The fastest compound gear in a micro servo's train. Heights are from the deck; 50,000 a year.
- Turns freely on a fixed steel pin, Ø1 mm, between a shim at 0.2 mm and another gear that rests on it at 2.3 mm.
- Driven by a 9-tooth pinion, module 0.2, 20°, shift +0.3, at 5.4 mm centres, from 0 to 1.6 mm height.
- Drives a 47-tooth wheel, module 0.2, shift −0.4, at 5.7 mm centres, from 1.25 to 2.05 mm height.
- A fixed post, Ø1.8 mm, stands on that second axis up to 1.45 mm.
- 5 mN m at stall, 5,000 rpm free, greased.
- It is lowered onto the pin by hand.

The centre distances fix the teeth: 54 − 9 = 45 on the wheel and 57 − 47 = 10 on the pinion, shifted to match their mates. The wheel's tip radius is 4.64 mm, so it passes the post with 0.16 mm to spare.

A separate pinion would have to be pressed or staked through a rim of about 0.3 mm, so wheel and pinion are one moulding in 42CrMo4, hardened for wear. The bore is 1.03 mm, formed by a core pin in line with the teeth, which saves a finishing cut in hardened steel.

The wheel's face is 0.8 mm, which leaves 0.25 mm under the next wheel. The pinion carries on to a total length of 2.1 mm and serves as the spacer for the gear above. A 0.3 mm lead-in on the wheel side finds the pin.

The model, in CadQuery:

```python
"""First gear. Origin on the pin's axis, under the wheel, 0.2 mm above the deck; the pinion points up, along +Z."""

from math import acos, cos, pi, radians, sin, tan
import cadquery as cq

LEAD_IN = 0.3
MODULE = 0.2
FACE = 0.8
WHEEL, WHEEL_SHIFT = 45, -0.3
PINION, PINION_SHIFT, TIP_CUT = 10, 0.4, 0.05
BACKLASH = 0.015
GEAR_GAP = 0.25
PIN_D = 1.0
RUN_PLAY = 0.03
GEAR_L = 2 * (FACE + GEAR_GAP)


def polar(r, angle):
    return r * cos(angle), r * sin(angle)


def tip_d(module, teeth, shift, tip_cut=0.0):
    return module * (teeth + 2 + 2 * shift - 2 * tip_cut)


def gear_outline(module, teeth, shift, tip_cut=0.0):
    """Involute teeth of 20 degrees, the first on +X."""
    alpha = radians(20)
    base, tip = module * teeth / 2 * cos(alpha), tip_d(module, teeth, shift, tip_cut) / 2
    root = module * (teeth / 2 + shift - 1.25)
    start = max(base, root)

    def half(r):
        at = acos(base / r)
        return (pi / 2 + 2 * shift * tan(alpha) - BACKLASH / module) / teeth + tan(alpha) - alpha - tan(at) + at

    mid = start + 0.4 * (tip - start)
    step, foot = 2 * pi / teeth, half(start)
    outline = cq.Workplane("XY").moveTo(*polar(root, -foot))
    for a in (k * step for k in range(teeth)):
        if root < start:
            outline = outline.lineTo(*polar(start, a - foot))
        outline = (
            outline
            .threePointArc(polar(mid, a - half(mid)), polar(tip, a - half(tip)))
            .threePointArc(polar(tip, a), polar(tip, a + half(tip)))
            .threePointArc(polar(mid, a + half(mid)), polar(start, a + foot))
        )
        if root < start:
            outline = outline.lineTo(*polar(root, a + foot))
        outline = outline.threePointArc(polar(root, a + step / 2), polar(root, a + step - foot))
    return outline.close()


def lead_in(d, size=LEAD_IN):
    """The chamfer at the mouth of a hole that runs toward +Z."""
    return cq.Workplane(obj=cq.Solid.makeCone(d / 2 + size, d / 2, size))


bore = PIN_D + RUN_PLAY
wheel = gear_outline(MODULE, WHEEL, WHEEL_SHIFT).extrude(FACE)
pinion = gear_outline(MODULE, PINION, PINION_SHIFT, TIP_CUT).extrude(GEAR_L)

# The wheel and the pinion, moulded in one piece round a core pin
result = (
    wheel
    .union(pinion)
    .cut(cq.Workplane("XY").circle(bore / 2).extrude(GEAR_L))
    .cut(lead_in(bore))
)
```
